Inside a lift column, a small cable chain feeds the cables of a moving arm. Its moving end needs a holder on the arm's carriage.

- The carriage is a stainless 304 plate. Datum: its front face, at the height of the chain end's middle.
- The chain end is 25 mm wide (front to back) and 20 mm high. Its middle lies 36 mm in front of the datum. Two M4 screws, 11 mm apart front to back, pass through its 2 mm floor.
- Screw heads on the carriage leave 50 mm of free height, centred on the datum.
- An upright rib of the arm stands 10 mm beside the chain end's mounting face, on the side away from the chain.
- Load: under 1 kg of chain and cable; allow 10 N in any direction.
- It travels 800 mm at 200 mm/s, all day, in warm and greasy air.
- 150 a year.

A flat tab standing on edge is enough: 4 mm stainless 304, laser-cut and welded to the carriage, which is the same steel.

It is 48.5 mm long, so it reaches from the carriage to the far edge of the chain end. Its 24 mm height backs the 20 mm end fully and stays 13 mm from the screw heads above and below.

The weak direction is sideways. There, 10 N at 36 mm gives 360 N mm on a section of 64 mm³, about 6 MPa. Thickness is therefore set by the thread: 4 mm takes the two M4 screws directly, without nuts that nobody could reach in the column. It also leaves 6 mm to the rib.

The part in OpenSCAD (millimetres):

```openscad
// Chain lug.
//
// The brief's datum, the carriage's front face at the height of the chain end's middle, lies here at y = 62, z = 957.5.
// Front is toward -y and up is +z. The chain end sits on the face at x = -35, and the rib is on the +x side.

$fn = 96;

CHAIN_W = 25;
CHAIN_HOLES = [-5.5, 5.5];
CARRIAGE_FRONT = 62;
CLAMP_Z = 957.5;
CABLE_ARM_X = 61;
LIFT_CHAIN_Y = 26;
LIFT_CHAIN_R = 48;
LIFT_CHAIN_END = [CABLE_ARM_X - 2 * LIFT_CHAIN_R, LIFT_CHAIN_Y, CLAMP_Z];

LUG_T = 4;
LUG_H = 24;
HOLE_D = 4;
eps = 1;

module lug() {
    y0 = -CHAIN_W / 2;

    translate(LIFT_CHAIN_END)
        difference() {
            translate([0, y0, -LUG_H / 2])
                cube([LUG_T, CARRIAGE_FRONT - LIFT_CHAIN_Y - y0, LUG_H]);

            for (y = CHAIN_HOLES)
                translate([-eps, y, 0])
                    rotate([0, 90, 0])
                        cylinder(d = HOLE_D, h = LUG_T + 2 * eps);
        }
}

lug();
```
